The stator of a 12 V fan motor needs insulation between its steel pack and four coils at the end facing the circuit board, 500,000 times a year, in flame class V-0. Taking the pack's end face as datum, the board lies 4 mm away and must be held at that distance, and three 0.8 mm pins at radius 7.65 mm, at 0, 90 and 180° anticlockwise seen from the pack, stand from 0.6 to 6.5 mm and take the wire ends, which are dip-soldered. The 5 mm pack has 2.4 mm wide poles, slots from radius 4.5 to 7.4 mm with 1.2 mm mouths, and a notch of 0.5 mm radius centred at radius 4.6 mm, 35°, to ensure one way up; a like cover enters from its other end. Each coil builds up 1.05 mm, a 7.5 mm tube passes through the middle, and a magnet of 17.6 mm bore turns outside.

One moulding insulates, guides the wire, holds the pins and spaces the board. I mould it in V-0 nylon round the pins, with everything open along the axis for a straight pull.

A 0.7 mm cheek covers the steel. Liners 0.5 mm thick enter the slots with 0.1 mm play and reach 2.4 mm, just short of mid-pack, so the cover from the other end does not meet them. One liner carries a rib for the notch.

The coils lie between an inner collar and outer guards. The guards are 2.05 mm high, 0.3 mm above the last turns. The collar goes on to 4 mm and stops the board; its 7.8 mm bore clears the tube. Bosses of 1.6 mm thicken the guards round the pins and still clear the magnet by 0.35 mm. The pins' tips stand 2.5 mm beyond the collar, which keeps the nylon out of the solder dip.

CAD program (FreeCAD, mm):

```python
"""Rear insulator. Its collar spaces the board and carries the links between the coils; three guards are moulded round the pins."""

import FreeCAD as App
import Part
from FreeCAD import Vector
from math import cos, radians, sin, tan

DRAFT = 0.6
BOARD_Z = 4.4
BOARD_T = 0.8
BOARD_BORE = 7.8
POLES, SHEETS, SHEET_T, STACK_Z = 4, 10, 0.5, 9.2
STACK_H = SHEETS * SHEET_T
CORE_R = 4.5
TOOTH_W = 2.4
SHOE_R = 7.4
MOUTH_W = 1.2
SHEET_BLEND = 0.3
POLE_R = 8.3
INDEX_D, INDEX_ANGLE = 1, 35  # a notch off the slot's middle takes a rib of the liners, so the pack fits one way up only
LINER_PLAY, LINER_T, LINER_H, CHEEK_T, GUARD_R = 0.1, 0.5, 2.4, 0.7, 8
LINED = LINER_PLAY + LINER_T
COIL_BUILD = 1.05
GUARD_H = CHEEK_T + COIL_BUILD + 0.3  # guards and collars stand above the last turns
PIN_D, PIN_Z, PIN_L, PIN_CHAMFER, PIN_BOSS_D = 0.8, 2.7, 5.9, 0.1, 1.6
PIN_R, PIN_ANGLES = 7.65, (0, 180, 90)  # on the guards, clear of the slots: phase A, common end, phase B

ORIGIN, Z_AXIS = Vector(0, 0, 0), Vector(0, 0, 1)


def polar(r, angle):
    return r * cos(radians(angle)), r * sin(radians(angle))


def lean(length, angle=DRAFT):
    return length * tan(radians(angle))


def slots(inset, height):
    """The winding slots between the poles, made smaller by an inset, without their mouths."""
    tooth = TOOTH_W + 2 * inset
    ring = Part.makeCylinder(SHOE_R - inset, height).cut(Part.makeCylinder(CORE_R + inset, height))
    along_x = Part.makeBox(2 * POLE_R, tooth, height, Vector(-POLE_R, -tooth / 2, 0))
    along_y = Part.makeBox(tooth, 2 * POLE_R, height, Vector(-tooth / 2, -POLE_R, 0))
    return ring.cut(along_x).cut(along_y)


def insulator(collar):
    """Its cheek lies on the stack at z = 0 and faces down; its liners reach up into the slots."""
    bore, inner, outer = BOARD_BORE / 2, CORE_R + LINED, SHOE_R - LINED  # the coils lie between the collar and the guards
    profile = [(bore, 0), (GUARD_R, 0), (GUARD_R - lean(GUARD_H), -GUARD_H), (outer + lean(GUARD_H), -GUARD_H), (outer, -CHEEK_T),
               (inner, -CHEEK_T), (inner - lean(collar), -collar), (bore + lean(collar), -collar)]
    points = [Vector(x, 0, z) for x, z in profile]
    face = Part.Face(Part.makePolygon(points + points[:1]))
    # Start the revolution in a mouth, so that no seam is left on the guards
    body = face.rotated(ORIGIN, Z_AXIS, 180 / POLES).revolve(ORIGIN, Z_AXIS, 360)

    rib = Part.makeCylinder(INDEX_D / 2 - LINER_PLAY, LINER_H, Vector(*polar(CORE_R + LINER_PLAY, INDEX_ANGLE), 0))
    liners = slots(LINER_PLAY, LINER_H)
    upright = [e for e in liners.Edges if e.BoundBox.ZLength > LINER_H / 2]
    liners = liners.makeFillet(SHEET_BLEND, upright).fuse(rib)

    mouth = Part.makeBox(2, MOUTH_W, 2 * STACK_H, Vector(SHOE_R - 1, -MOUTH_W / 2, -STACK_H))
    mouths = [mouth.rotated(ORIGIN, Z_AXIS, (i + 0.5) * 360 / POLES) for i in range(POLES)]
    windings = slots(LINED, 2 * STACK_H).translated(Vector(0, 0, -STACK_H)).fuse(mouths)
    return body.fuse(liners).cut(windings)


# The pins, where they stand in the rear insulator
pins = []
for a in PIN_ANGLES:
    pin = Part.makeCylinder(PIN_D / 2, PIN_L, Vector(*polar(PIN_R, a), PIN_Z - STACK_Z))
    rims = [e for e in pin.Edges if isinstance(e.Curve, Part.Circle)]
    pins.append(pin.makeChamfer(PIN_CHAMFER, rims))

# Each boss has its seam towards the axis, inside the guard
boss = Part.makeCone(PIN_BOSS_D / 2 - lean(GUARD_H), PIN_BOSS_D / 2, GUARD_H, Vector(-PIN_R, 0, -GUARD_H))
bosses = [boss.rotated(ORIGIN, Z_AXIS, a + 180) for a in PIN_ANGLES]

result = insulator(STACK_Z - BOARD_Z - BOARD_T).fuse(bosses).cut(pins).removeSplitter()
Part.show(result)
```
